Four motor cables rise out of the middle of a robot's turret and have to be held before they branch off. Please design the piece that carries their clip.

It stands on a machined floor with two M5 threads, 20 mm apart. From the point midway between them, with X along their line, Y towards the cables and Z up, the clip's M4 screw sits at X −9, Y 14, Z 58 and points along Y. The clip is nylon, 10 mm wide, and lies flat against the piece. Its cables run upright at X 9. The machined floor ends at Y −11.

The cables only tug lightly, but the turret starts and stops hard all day. A fitter reaches in from above with a hex key and has no room for a second tool behind the clip. One per robot, 1,000 a year.

Light loads and one right angle call for a bent sheet: DC01 steel, 1.9 mm thick, cut by laser, bent once, tapped and zinc-plated.

The foot takes the two M5 screws and ends 8 mm behind them, inside the machined floor. The leg's outer face stands at Y 14, where the clip has to lie. It is 66 mm high, which leaves 8 mm of sheet above the clip's screw. Foot and leg are both 36 mm wide, so the clip's whole foot has metal behind it from its screw at X −9 to the cables at X 9.

The M4 thread is cut straight into the leg. It has fewer than three turns, which is enough for a nylon clip, and the fitter needs no nut behind it. The bend has an inner radius of 2 mm and stays clear of the M5 heads, so the key goes straight down.

CAD program (CadQuery, mm):

```python
"""Clip bracket."""

import cadquery as cq

CLEAR = {3: 3.4, 4: 4.5, 5: 5.5, 6: 6.6, 8: 9, 10: 11, 12: 13.5, 14: 15.5}
BRACKET_T, BRACKET_BEND = 1.9, 2


def pair(across, v=0):
    return ((-across / 2, v), (across / 2, v))


CLIP_REACH = 18  # from the cables to the screw
BRACKET_HEEL, BRACKET_LEG = 14, (36, 66)  # outer face of its leg; the leg's width and height
BRACKET_OUT = BRACKET_BEND + BRACKET_T


def bracket(heel, leg):
    """A flat sheet with a leg (width, height) bent up at its edge; the leg's outer face lies at Y = heel."""
    width, high = leg
    return (
        cq.Workplane("YZ")
        .moveTo(-8, 0)
        .lineTo(heel - BRACKET_OUT, 0)
        .tangentArcPoint((heel, BRACKET_OUT), relative=False)
        .lineTo(heel, high)
        .lineTo(heel - BRACKET_T, high)
        .lineTo(heel - BRACKET_T, BRACKET_OUT)
        .tangentArcPoint((heel - BRACKET_OUT, BRACKET_T), relative=False)
        .lineTo(-8, BRACKET_T)
        .close()
        .extrude(width / 2, both=True)
        .edges("|Z and <Y")
        .fillet(3)
    )


foot_holes = cq.Workplane("XY").pushPoints(pair(20)).circle(CLEAR[5] / 2).extrude(BRACKET_T)

clip_tap = (
    cq.Workplane("XZ", origin=(-CLIP_REACH / 2, BRACKET_HEEL, BRACKET_LEG[1] - 8))
    .circle(4 / 2)
    .extrude(BRACKET_T)
)

result = bracket(BRACKET_HEEL, BRACKET_LEG).cut(foot_holes).cut(clip_tap)
```
